- Job: joins two gas-spring rods to a pivot pin on a robot's turntable, so that they can push the arm up.
- Datum: pin axis z, with z = 0 at the middle of the bearing; x points along the rods.
- Bearing: needle bearing, outer ring 72 mm, 40 mm wide.
- Sideways guidance: two thrust washers, 62 × 78 × 2 mm, offer their faces at z = −35.2 and z = +21.2.
- Pin: 61.7 mm thick up to z = −22. A keeper on its end backs the second washer, 78 mm across from z = +23.2 to z = +28.
- Rods: plain 28 mm ends at y = ±28, end faces at x = 68. They only push, up to 13.5 kN each, but must not fall out.
- Cap: 156 mm across, seats at z = +35 with a 79.8 × 5 mm spigot; four screw holes on a 136 mm circle at 45°.
- Motion: swings about 105° with the arm.
- Surroundings: dust and splashed coolant.
- Number: 1,500 a year.

The head must turn two offset pushes into one load on a bearing, so it is a solid block that widens from the rods to a round eye. Ductile iron, sand cast, gives this shape with little machining; both faces are milled and the eye is bored.

Thickness adds up from the neighbours: a 15 mm shoulder side, a 41 mm bearing seat and a 14 mm recess make 70 mm. The cast 66 mm hole leaves a 3 mm step that stops the outer ring. The 80 mm recess takes the second thrust washer, the keeper and then the cap's spigot, which ends 2 mm short of the keeper.

The rods stand in flat-bottomed 28 mm holes about 25 mm deep. Each floor carries 13,500 N / 611 mm² = 22 MPa, so no thread is needed for the load. An M8 set screw from the face at z = −35 keeps each rod in. Between the holes 28 mm of iron remains. Draft of 1.5° runs both ways from the middle plane.

The part in CadQuery (millimetres):

```python
"""Lower balancer head."""

import math
import cadquery as cq

DRAFT, STOCK, LEAD = 1.5, 3, 0.8  # castings: degrees, machining stock, lead-in chamfer
SNUG = 0.014
POINT = 0.3  # length of a drill's point, in diameters
BEARING_OUTSIDE, BEARING_WIDTH = 72, 40  # NA6910
HEAD_HALF = 35
HEAD_WIDE = 116
EYE, REACH = 80, 92
EYE_RECESS, EYE_FLOOR = 80, BEARING_WIDTH / 2 + 1
ROD_D = 28
ROD_SEAT = 24
CYLINDER_SPACING = 56
CAP_SCREW, CAP_PITCH, CAP_DEPTH = 6, 1, 14
SET_SCREW_D = 8


def head_outline(grown=0):
    """The outline that a belt takes round the eye and the two corners."""
    corner = 10
    x, y = REACH - corner, HEAD_WIDE / 2 - corner
    eye_r, corner_r = EYE + grown, corner + grown
    turn = math.atan2(y, x) + math.acos((eye_r - corner_r) / math.hypot(x, y))
    c, s = math.cos(turn), math.sin(turn)
    return (
        cq.Workplane("XY")
        .moveTo(eye_r * c, -eye_r * s)
        .lineTo(x + corner_r * c, -y - corner_r * s)
        .tangentArcPoint((x + corner_r, -y), relative=False)
        .lineTo(x + corner_r, y)
        .tangentArcPoint((x + corner_r * c, y + corner_r * s), relative=False)
        .lineTo(eye_r * c, eye_r * s)
        .threePointArc((-eye_r, 0), (eye_r * c, -eye_r * s))
        .close()
    )


def turned(profile):
    """Revolves a profile of (radius, z) about the z axis."""
    return cq.Workplane("XZ").polyline(profile).close().revolve(360, (0, 0), (0, 1))


# The casting, drafted both ways from its middle and faced to its width
head = (
    head_outline(1.5)
    .extrude(HEAD_HALF + STOCK, taper=DRAFT)
    .faces(">Z")
    .edges()
    .fillet(6)
    .mirror("XY", union=True)
    .intersect(cq.Workplane("XY").box(400, 400, 2 * HEAD_HALF))
)

# The eye: cored through, bored for the bearing, recessed for the thrust washer
core_r = BEARING_OUTSIDE / 2 - STOCK
bore_r = (BEARING_OUTSIDE - SNUG) / 2
recess_r = EYE_RECESS / 2
eye = turned([
    (0, -HEAD_HALF - 30),
    (core_r, -HEAD_HALF - 30),
    (core_r, -BEARING_WIDTH / 2),
    (bore_r, -BEARING_WIDTH / 2),
    (bore_r, EYE_FLOOR - LEAD),
    (bore_r + LEAD, EYE_FLOOR),
    (recess_r, EYE_FLOOR),
    (recess_r, HEAD_HALF - LEAD),
    (recess_r + LEAD + 0.2, HEAD_HALF + 0.2),
    (0, HEAD_HALF + 0.2),
])

# Tapped holes for the cap screws
drill_r = (CAP_SCREW - CAP_PITCH) / 2
drill_depth = CAP_DEPTH + 2 * CAP_PITCH
cap_hole = turned([
    (0, 0.5),
    (CAP_SCREW / 2, 0.5),
    (CAP_SCREW / 2, -CAP_DEPTH),
    (drill_r, -CAP_DEPTH),
    (drill_r, -drill_depth),
    (0, -drill_depth - POINT * 2 * drill_r),
]).val()
cap_holes = (
    cq.Workplane("XY", origin=(0, 0, HEAD_HALF))
    .polarArray(EYE - 12, 45, 360, 4)
    .eachpoint(lambda loc: cap_hole.moved(loc), useLocalCoordinates=True)
)

# Seats for the rods, and their set screws from below
rod_seats = (
    cq.Workplane("YZ", origin=(REACH - ROD_SEAT, 0, 0))
    .pushPoints([(CYLINDER_SPACING / 2, 0), (-CYLINDER_SPACING / 2, 0)])
    .circle(ROD_D / 2)
    .extrude(ROD_SEAT + 2.5)
)
set_screws = (
    cq.Workplane("XY", origin=(REACH - ROD_SEAT / 2, 0, -HEAD_HALF))
    .pushPoints([(0, CYLINDER_SPACING / 2), (0, -CYLINDER_SPACING / 2)])
    .circle(SET_SCREW_D / 2)
    .extrude(HEAD_HALF - ROD_D / 2 + 1.5)
)

result = head.cut(eye).cut(rod_seats).cut(cap_holes).cut(set_screws)
```
